- Separates two stacked bays of a delivery robot, carries 10 kg, and guides the free ends of the doors. Datum: the middle between the bays; x toward the closed end, z up.
- The bay is 310 wide, with its end wall at x 155. Ledges 8 mm wide on both sides have their tops at z -7, falling 0.5 degrees toward the doors.
- The end wall is 3.2 thick, with windows at y ±60, 24 wide, z 3.7 to 11.7.
- Four curved door leaves, 3 mm thick, outer radius 162, swing 90 degrees about (-63, ±46). The lower pair ends at z -5, the upper pair starts at z 5.
- A removable 3 mm divider stands on top at y 0, with a tab 20 wide and 3 deep at x -90.
- Staff take the shelf out without tools to wash it.
- 1,500 a year.

Sag decides the section. A plain 3 mm ABS sheet over the 294 mm between the ledges would sink by about 19 mm under 100 N. Seven ribs, 2 mm thick and 11 deep, run from side to side underneath and bring that down to about 1.6 mm. The lower leaves have 3.5 mm of room above their ends, so they still run free.

The shelf is one moulding, 309 mm wide. Its nose carries a groove above and below a 3 mm web, from radius 158 to 163, which leaves 1 mm on each side of a leaf. The grooves flare to 9 mm at the sides, where the closing leaves enter.

Two hooks pass through the windows and drop 2.7 mm behind the wall. A 30 degree ramp on each lifts it over the sill, so the shelf seats by a push and comes out by lifting. On top, two low ribs and a slot locate the divider.

The part in FreeCAD (millimetres):

```python
"""Shelf. A ribbed tray that lies level on the liner's ledges; two hooks drop behind the back wall. Its nose is the track for all four leaves. A channel on top, with a slot, takes the divider."""

import math
import FreeCAD as App
import Part
from FreeCAD import Vector

WALL = 3
DRAFT = 1
BAY = (310, 310, 240)
SHELF_T = 14
LINER_WALL = 3.2
LINER_DRAFT = 0.5
RIB, RIB_HEIGHT, RIB_PITCH, RIB_X, DIVIDER_T = 2, 7, 45, -27, 3
HOOK_Y, HOOK_WIDTH, HOOK_DROP, HOOK_RAMP, TAB_X = 60, 20, 3, 30, -90
DOOR_PIVOT = (-63, 46)
DOOR_R = 162
TRACK_PLAY = 1
TRACK_WEB = 3
TRACK_RISE = 12
TRACK_MOUTH = (38, 30, 9)
SIDES = (1, -1)


def tan(degrees):
    return math.tan(math.radians(degrees))


def slab(x, y, z):
    """The box between three pairs of limits."""
    return Part.makeBox(x[1] - x[0], y[1] - y[0], z[1] - z[0], Vector(x[0], y[0], z[0]))


def rectangle(x, y, z):
    """The corners of a level rectangle, counterclockwise from above."""
    return [Vector(x[0], y[0], z), Vector(x[1], y[0], z), Vector(x[1], y[1], z), Vector(x[0], y[1], z)]


def tapered(points, height, taper=DRAFT):
    """A prism on a level, counterclockwise polygon, which narrows along its way by the taper; a negative height goes down."""
    grow = -abs(height) * tan(taper)
    end = []
    for a, b, c in zip(points[-1:] + points[:-1], points, points[1:] + points[:1]):
        m = (b - a).normalize().cross(Vector(0, 0, 1))
        n = (c - b).normalize().cross(Vector(0, 0, 1))
        end.append(b + (m + n) * (grow / (1 + m.dot(n))) + Vector(0, 0, height))
    return Part.makeLoft([Part.makePolygon(ring + ring[:1]) for ring in (points, end)], True, True)


DOOR_PIVOTS = [(DOOR_PIVOT[0], side * DOOR_PIVOT[1]) for side in SIDES]

BAY_BACK = BAY[0] / 2


def bay_reach(radius, z, height, lean):
    """All that lies ahead of the doors' pivots or within a radius of them, which shrinks upward by the lean."""
    rounds = [Part.makeCone(radius, radius - height * tan(lean), height, Vector(*at, z)) for at in DOOR_PIVOTS]
    ahead = slab((DOOR_PIVOT[0] - DOOR_R / 4, 300), (-180, 180), (z, z + height))
    return ahead.fuse(rounds).removeSplitter()


def above_ledges():
    """All that lies above the liner's ledges, which fall toward the doors by the draft."""
    front, back = [Vector(x, -200, -SHELF_T / 2 + (x - BAY_BACK) * tan(LINER_DRAFT)) for x in (-300, 200)]
    corners = [front, back, Vector(200, -200, 50), Vector(-300, -200, 50), front]
    return Part.Face(Part.makePolygon(corners)).extrude(Vector(0, 400, 0))


TRACK_R = (DOOR_R - WALL - TRACK_PLAY, DOOR_R + TRACK_PLAY)


def shelf_body(inset, radius, top):
    """The shelf as a solid, from the ledges to a height, and out to a radius about the doors' pivots."""
    back, half = BAY_BACK - 0.5 - inset, (BAY[1] - 1) / 2 - inset
    body = tapered(rectangle((back - 400, back), (-half, half), -SHELF_T), SHELF_T + top)
    body = body.common(bay_reach(radius, -SHELF_T, 3 * SHELF_T, DRAFT))
    return body.common(above_ledges()).removeSplitter()


def shelf_room():
    return shelf_body(WALL, TRACK_R[0] - WALL, SHELF_T / 2 - WALL)


def door_tracks():
    """The grooves in which the free ends of the leaves run, over the web and under it, each with a flared mouth at the side."""
    (inner, outer), (angle, length, width), floor = TRACK_R, TRACK_MOUTH, TRACK_WEB / 2
    flare = SHELF_T * tan(DRAFT)
    pivot = Vector(*DOOR_PIVOT, floor)
    groove = Part.makeCone(outer, outer + flare, SHELF_T, pivot).cut(Part.makeCone(inner, inner - flare, SHELF_T, pivot))
    place = App.Placement(pivot, App.Rotation(Vector(0, 0, 1), 180 - angle))
    middle = (inner + outer) / 2 - 0.5
    corners = [(-1.5, length / 2), (-width / 2, -length / 2), (width / 2, -length / 2), (1.5, length / 2)]
    mouth = tapered([place.multVec(Vector(middle + x, y, 0)) for x, y in corners], SHELF_T, -DRAFT)
    groove = groove.fuse(mouth).common(slab((-300, DOOR_PIVOT[0] - DOOR_R / 2), (0, 300), (-30, 30))).removeSplitter()
    under = groove.mirror(Vector(0, 0, 0), Vector(0, 0, 1))
    return [groove, under] + [track.mirror(Vector(0, 0, 0), Vector(0, 1, 0)) for track in (groove, under)]


HOOK_X, HOOK_Z = BAY_BACK + LINER_WALL + 0.5, SHELF_T / 2 - WALL
HOOK_TIP = HOOK_X + 1 + (HOOK_DROP + 1) / tan(HOOK_RAMP)


def hook_room():
    """What lies under the shelf's two hooks: a square step behind each, and a ramp ahead of it that lifts it over the window's sill."""
    rear, low = BAY_BACK - 2 * WALL, HOOK_Z - HOOK_DROP
    points = [(rear, -SHELF_T), (HOOK_TIP + 1, -SHELF_T), (HOOK_TIP, HOOK_Z + 1), (HOOK_X + 1, low), (HOOK_X, low), (HOOK_X - 0.1, HOOK_Z), (rear + 0.5, HOOK_Z)]
    rooms = []
    for side in SIDES:
        start = side * HOOK_Y - HOOK_WIDTH / 2 - 1
        profile = Part.makePolygon([Vector(x, start, z) for x, z in points + points[:1]])
        rooms.append(Part.Face(profile).extrude(Vector(0, HOOK_WIDTH + 2, 0)))
    return rooms


shelf = shelf_body(0, TRACK_R[1] + WALL + 0.4, TRACK_RISE)
for room in [shelf_room(), bay_reach(TRACK_R[0] - WALL, SHELF_T / 2, SHELF_T, -DRAFT), *door_tracks()]:
    shelf = shelf.cut(room)

hooks = []
for side in SIDES:
    y = side * HOOK_Y
    hooks.append(tapered(rectangle((BAY_BACK - WALL, HOOK_TIP), (y - HOOK_WIDTH / 2, y + HOOK_WIDTH / 2), HOOK_Z - HOOK_DROP), WALL + HOOK_DROP))
shelf = shelf.fuse(hooks).removeSplitter()
for room in hook_room():
    shelf = shelf.cut(room)

length, width = HOOK_WIDTH + 1, DIVIDER_T + 0.6
shelf = shelf.cut(tapered(rectangle((TAB_X - length / 2, TAB_X + length / 2), (-width / 2, width / 2), SHELF_T / 2), -WALL))

# the divider's tab passes the track here
nose, width = DOOR_PIVOT[0] - DOOR_R, DIVIDER_T + 1
shelf = shelf.cut(tapered(rectangle((nose - 20, nose + 20), (-width / 2, width / 2), SHELF_T / 2), SHELF_T, -DRAFT))

ribs = []
width = BAY[1] - 1 - WALL
for i in range(7):
    x = RIB_X + (i - 3) * RIB_PITCH
    ribs.append(tapered(rectangle((x - RIB / 2, x + RIB / 2), (-width / 2, width / 2), SHELF_T / 2 - WALL), WALL - SHELF_T))
shelf = shelf.fuse(ribs).removeSplitter()

channel = []
length = BAY[0] - 10 * 2 + 0 if False else BAY[0] - 20
for side in SIDES:
    y = side * (DIVIDER_T + RIB + 0.6) / 2
    channel.append(tapered(rectangle((-(BAY[0] - 20) / 2, (BAY[0] - 20) / 2), (y - RIB / 2, y + RIB / 2), SHELF_T / 2), RIB_HEIGHT - 1))
shelf = shelf.fuse(channel).removeSplitter()

result = shelf
Part.show(result)
```
